This plate closes a motor's drum, carries the rotor's rear bearing and holds the driver board and cap. z = 0 is the drum's end, plus is rearward; +x points to the connector.

- Drum: 68.8 mm bore, 78.5 mm outside, nine M3 threads on a 73 mm circle, the first at 20°.
- Bearing, 15 mm outside, from z -5.1 to -1.1; it slides. Behind it a wave washer, 12.4 x 14.8 mm, pressed to 0.7 mm.
- The motor's air gap is 0.3 mm, so bearing and drum must be concentric.
- The rotor's disc spins at z -4.0, dished to -5.5 toward the axis.
- Board: underside at z 0.6, M2 screws at (19, ±10) and (-25, 0). A 4.4 x 5 mm chip hangs 1.2 mm below it on the axis and faces the rotor. An 8 mm capacitor lies in a slot of the board, from (-15.2, 7.4) to (-26.7, 7.4), and dips to z -0.9; solder tails reach z -0.2.
- Cap: 62.4 mm rim at z 0.6, four M2 screws on a 51 mm circle at 45°.
- Lead plug at -80°: 16.8 mm wide, from 24 mm radius outward, passing through to the board. Its inner face has a gate mark.
- Outdoor use; 10,000 a year.

One piece locates bearing, board and cap, so I die-cast it in A380 and turn only what must be true. Spigot and bearing seat are cut in one holding, which protects the 0.3 mm air gap.

The spigot is 68.76 mm and 2.7 mm long. The seat is 15.01 mm, so the washer can push the bearing along it. It ends at z -0.4, where a 12.4 mm opening lets the chip face the rotor.

The floor is 1.2 mm thick, and its front stays 1.3 mm from the rotor's disc. Behind it a dish leaves room under the board. Seven studs rise from the dish to z 0.6 and give the M2 threads their length.

The rim is 1.2 mm thick, with nine 3.2 mm holes. Its inner edge, 62.8 mm across and 0.6 mm deep, centres the cap.

A window through floor and spigot takes the lead plug. A pocket 0.7 mm deep in its inner edge clears the gate mark. Paint protects the outside; seats and threads are masked.

CAD program (FreeCAD, mm):

```python
"""Rear plate."""

import math
import FreeCAD as App
import Part
from FreeCAD import Vector

EDGE = 0.3  # lead-in and edge break
SEAT_PLAY = 0.01
M2 = 2
CAST_R = 0.8  # inside corners of the die castings
ROTOR_BEARING = (10, 15, 4)  # 6700-ZZ
CASE_D = 78.5
DRUM_L = 27
RIM_PCD, RIM_COUNT, RIM_START = 73, 9, 20
RIB_BORE_D = 68.8
HUB_Z = 17.2
COLLAR_L = 0.4
WEB_AT = 2.8
WEB_T = 1.5
SPLINE_L = WEB_AT + WEB_T + COLLAR_L
ROTOR_BEARING_Z = HUB_Z + SPLINE_L
WAVE_ID = 12.4
WAVE_FITTED = 0.7
PLATE_T = 1.2
PLATE_HOLE_D = 3.2
SPIGOT_L, SPIGOT_PLAY, FLOOR_T, DISH_D, DECK, CAP_SEAT_D = 2.7, 0.04, 1.2, 59.4, 0.6, 62.8
NAVE_D, NAVE_FRONT, NAVE_BACK, PLATE_DRAFT, STUD_D = 18.4, -4.5, 0.3, 8, 4.6
NAVE_FLOOR = ROTOR_BEARING_Z + ROTOR_BEARING[2] + WAVE_FITTED - DRUM_L
LEAD_AT = -80
LEAD_D = 1.2
GUARD_W = 16.8
GUARD_T = 0.8
GUARD_PLAY = 0.1
GUARD_Z = DRUM_L - SPIGOT_L
LEAD_Z = GUARD_Z + GUARD_T + LEAD_D / 2
NOTCH_Z = LEAD_Z + LEAD_D / 2 + GUARD_PLAY
PINS_X = 26
HEAD_W = 4
GATE_RELIEF_W, GATE_RELIEF = 4, 0.7  # a pocket in the rear plate's window clears the vestige of the plug's gate
BOSS_DRAFT = 5.5
CAP_PCD = 51
CAP_SCREWS = 4
CAP_SCREW_START = 45
BOARD_SCREWS = [(19, 10), (19, -10), (-25, 0)]


def tan(degrees):
    return math.tan(math.radians(degrees))


def polar(r, degrees):
    return r * math.cos(math.radians(degrees)), r * math.sin(math.radians(degrees))


def bolt_circle(pcd, count, start=0):
    return [polar(pcd / 2, start + 360 * k / count) for k in range(count)]


def revolved(points):
    """A half section through (diameter, z) corners, revolved about the axis."""
    corners = [Vector(d / 2, 0, z) for d, z in points]
    section = Part.Face(Part.makePolygon(corners + corners[:1]))
    return section.revolve(Vector(0, 0, 0), Vector(0, 0, 1), 360)


def rounded_outline(corners):
    """A closed wire through square (x, y, radius) corners."""
    points = [Vector(x, y, 0) for x, y, r in corners]
    starts, ends, arcs = [], [], []
    for i, (x, y, r) in enumerate(corners):
        p = points[i]
        back = (points[i - 1] - p).normalize()
        ahead = (points[(i + 1) % len(points)] - p).normalize()
        start, end = p + back * r, p + ahead * r
        middle = p + (back + ahead) * (r * (1 - math.sqrt(0.5)))
        starts.append(start)
        ends.append(end)
        arcs.append(Part.Arc(start, middle, end).toShape() if r else None)
    edges = []
    for i, arc in enumerate(arcs):
        if arc:
            edges.append(arc)
        edges.append(Part.LineSegment(ends[i], starts[(i + 1) % len(starts)]).toShape())
    return Part.Wire(edges)


def lead_notch():
    """The room for the lead plug in the rear plate's floor and spigot."""
    side, gate, depth = (GUARD_W + GUARD_PLAY) / 2, GATE_RELIEF_W / 2, NOTCH_Z - GUARD_Z
    outline = rounded_outline([(GUARD_W, -side, CAST_R), (GUARD_W, side, CAST_R), (0, side, CAST_R), (0, gate, 0),
                               (-GATE_RELIEF, gate, 2 * EDGE), (-GATE_RELIEF, -gate, 2 * EDGE),
                               (0, -gate, 0), (0, -side, CAST_R)])
    mouth = outline.makeOffset2D(depth * tan(BOSS_DRAFT), join=2).Wires[0]
    mouth.translate(Vector(0, 0, -depth))
    notch = Part.makeLoft([outline, mouth], True, True)
    notch.translate(Vector(PINS_X - HEAD_W / 2 - GUARD_PLAY, 0, NOTCH_Z - DRUM_L))
    notch.rotate(Vector(0, 0, 0), Vector(0, 0, 1), LEAD_AT)
    return notch


def plate_web():
    """The rear plate's faces that stay as cast: nave, floor, dish and studs."""
    floor, lean = FLOOR_T - SPIGOT_L, 2 * tan(PLATE_DRAFT)
    roots = [(NAVE_D + lean * (-SPIGOT_L - NAVE_FRONT), -SPIGOT_L), (DISH_D - lean * (DECK - floor), floor),
             (NAVE_D + lean * (NAVE_BACK - floor), floor)]
    web = revolved([(0, NAVE_FRONT), (NAVE_D, NAVE_FRONT), roots[0], (CAP_SEAT_D, -SPIGOT_L), (CAP_SEAT_D, DECK),
                    (DISH_D, DECK), *roots[1:], (NAVE_D, NAVE_BACK), (0, NAVE_BACK)])
    studs = [Part.makeCone((STUD_D + lean * (DECK - floor)) / 2, STUD_D / 2, DECK - floor, Vector(x, y, floor))
             for x, y in BOARD_SCREWS + bolt_circle(CAP_PCD, CAP_SCREWS, CAP_SCREW_START)]
    web = web.multiFuse(studs).removeSplitter()
    circles = [e for e in web.Edges if isinstance(e.Curve, Part.Circle)]
    return web.makeFillet(FLOOR_T / 2, [e for e in circles if abs(e.Curve.Center.z - floor) < 1e-6
                                        or abs(2 * e.Curve.Radius - roots[0][0]) < 1e-6])


def hole(d, x, y):
    """A drill right through the plate."""
    return Part.makeCylinder(d / 2, 2 * (PLATE_T - NAVE_FRONT), Vector(x, y, 2 * NAVE_FRONT))


spigot, seat = RIB_BORE_D - SPIGOT_PLAY, ROTOR_BEARING[1] + SEAT_PLAY
rim = revolved([(CAP_SEAT_D, -SPIGOT_L), (spigot - 2 * EDGE, -SPIGOT_L), (spigot, EDGE - SPIGOT_L), (spigot, 0),
                (CASE_D - EDGE, 0), (CASE_D, EDGE / 2), (CASE_D, PLATE_T - EDGE / 2), (CASE_D - EDGE, PLATE_T),
                (CAP_SEAT_D + 2 * EDGE, PLATE_T), (CAP_SEAT_D, PLATE_T - EDGE)])
plate = plate_web().fuse(rim).removeSplitter()
bore = revolved([(0, NAVE_FRONT), (seat + 2 * EDGE, NAVE_FRONT), (seat, NAVE_FRONT + EDGE), (seat, NAVE_FLOOR),
                 (WAVE_ID, NAVE_FLOOR), (WAVE_ID, DECK), (0, DECK)])
plate = plate.cut(bore)
plate = plate.cut(lead_notch())
holes = [hole(PLATE_HOLE_D, x, y) for x, y in bolt_circle(RIM_PCD, RIM_COUNT, RIM_START)]
holes += [hole(M2, x, y) for x, y in BOARD_SCREWS + bolt_circle(CAP_PCD, CAP_SCREWS, CAP_SCREW_START)]
plate = plate.cut(Part.makeCompound(holes))

result = plate.removeSplitter()
Part.show(result)
```
